A Ø35 cable conduit runs along the outside of a robot arm and must be held at three places on its castings. This part joins the conduit's clamps to the casting.

- Datum: the middle of the clamped length, with y along the conduit.
- Two bought saddles, 14 mm wide and 2.5 mm thick, sit at y = ±15. Each has two M5 × 8 screws 58 mm apart and is 74 mm across.
- The casting has a flat pad with two M6 threads, 13 mm deep, at x = ±25 and y = -42.
- The conduit passes between those two screws.
- It bends and tugs as the joints move at up to 82°/s.
- Factory air with splash. Three per robot, so 450 a year.

Two saddles 30 mm apart hold the conduit's direction as well as its place. They need four small threads, while the casting offers only two M6. A flat plate makes the change. It is laser-cut from S235, tapped and painted.

It is 80 × 81 mm: 3 mm wider than the saddles' feet on each side, and long enough to reach the M6 screws beyond them. The M6 heads stand 2.5 mm clear of the conduit's sides, so a key reaches them with the conduit in place.

Thickness follows from the saddle screws. Of their 8 mm, 2.5 mm lies in the saddle and 5.5 mm goes into the plate. At 6 mm thick the plate uses all of that thread, and the screws don't touch the casting behind.

The conduit lies on the plate and bends over its two end edges, one of them only 6 mm beyond a saddle. Square edges could chafe through to the 400 V motor leads inside it as the conduit tugs. So the plate's rim has a 2 mm radius on the conduit's side, ground all round before painting. The saddles' feet still lie flat, 1 mm inside it.

The part in build123d (millimetres):

```python
"""Clamp plate."""

import math
from collections import namedtuple
from build123d import *

SADDLE_PITCH = 58
CLAMP_THICK = 6
CLAMP_SPACING = 30
CLAMP_EDGE = 2  # radius of the rim that the conduit bends over
CLAMP_SCREWS = [(-25, -42), (25, -42)]
DOWN = (Align.CENTER, Align.CENTER, Align.MAX)


def along_z(z, x=0, y=0, way=1):
    return Plane((x, y, z), x_dir=(1, 0, 0), z_dir=(0, 0, way))


def corners(points, closed=True):
    """Each corner as one point; with a third number, rounded to that radius (three points) or, if negative, chamfered (two)."""
    out = []
    for k, point in enumerate(points):
        here, size = Vector(*point[:2]), point[2] if len(point) > 2 else 0
        if not size or not closed and k in (0, len(points) - 1):
            out.append([here])
            continue
        back, on = ((Vector(*points[i % len(points)][:2]) - here).normalized() for i in (k - 1, k + 1))
        half = math.radians(back.get_angle(on)) / 2
        leg = size / math.tan(half) if size > 0 else -size
        crown = [here + (back + on).normalized() * (size / math.sin(half) - size)] if size > 0 else []
        out.append([here + back * leg, *crown, here + on * leg])
    return out


def outline(points, plane=Plane.XY):
    """A face inside straight lines between corners."""
    turns, edges = corners(points), []
    for turn, after in zip(turns, turns[1:] + turns[:1]):
        if len(turn) > 1:
            edges.append(Edge.make_three_point_arc(*turn) if len(turn) == 3 else Edge.make_line(*turn))
        if (after[0] - turn[-1]).length > 1e-6:
            edges.append(Edge.make_line(turn[-1], after[0]))
    return plane * Face(Wire(edges))


def rounded_box(x0, x1, y0, y1, radius, plane=Plane.XY):
    return outline([(x0, y0, radius), (x1, y0, radius), (x1, y1, radius), (x0, y1, radius)], plane)


def pushed(face, way, mode=Mode.ADD, taper=0):
    """Feature: a face extruded by a vector, narrowing by the taper."""
    way = Vector(way)
    if taper:
        end = face.outer_wire().offset_2d(-way.length * math.tan(math.radians(taper)), kind=Kind.INTERSECTION)
        loft([face, Pos(way) * Face(end)], ruled=True, mode=mode)
    else:
        extrude(face, way.length, way.normalized(), mode=mode)


Holes = namedtuple("Holes", "kind size depth places")  # kind: tap, drill, ream or sink (flat counterbore); a place's z points out of the face
CLEAR = {3: 3.4, 4: 4.5, 5: 5.5, 6: 6.6, 8: 9, 10: 11, 12: 13.5, 16: 17.5, 24: 25}


def spots(plane, points):
    return [plane.location * Pos(*point) for point in points]


def drilled(patterns):
    """Feature: patterns of holes."""
    for holes in patterns.values():
        with Locations(*holes.places):
            Cylinder(holes.size / 2, holes.depth, align=DOWN, mode=Mode.SUBTRACT)


QUARTERS = [(1, 1), (-1, 1), (-1, -1), (1, -1)]


def through(kind, size, thick, points):
    return Holes(kind, size, thick, spots(along_z(thick), points))


def four(width, height, x=0, y=0):
    return [(x + i * width / 2, y + j * height / 2) for i, j in QUARTERS]


CLAMP_HOLES = {"saddles": through("tap", 5, CLAMP_THICK, four(SADDLE_PITCH, CLAMP_SPACING)), "screws": through("drill", CLEAR[6], CLAMP_THICK, CLAMP_SCREWS)}
face = rounded_box(-40, 40, -53, 28, 5)
thick = CLAMP_THICK
holes = CLAMP_HOLES
windows = ()

with BuildPart() as piece:
    pushed(face, (0, 0, thick))
    fillet(piece.edges().group_by(Axis.Z)[-1], CLAMP_EDGE)  # on the conduit's side, ground before painting
    for window in windows:
        pushed(window, (0, 0, thick), Mode.SUBTRACT)
    drilled(holes)

result = piece.part
```
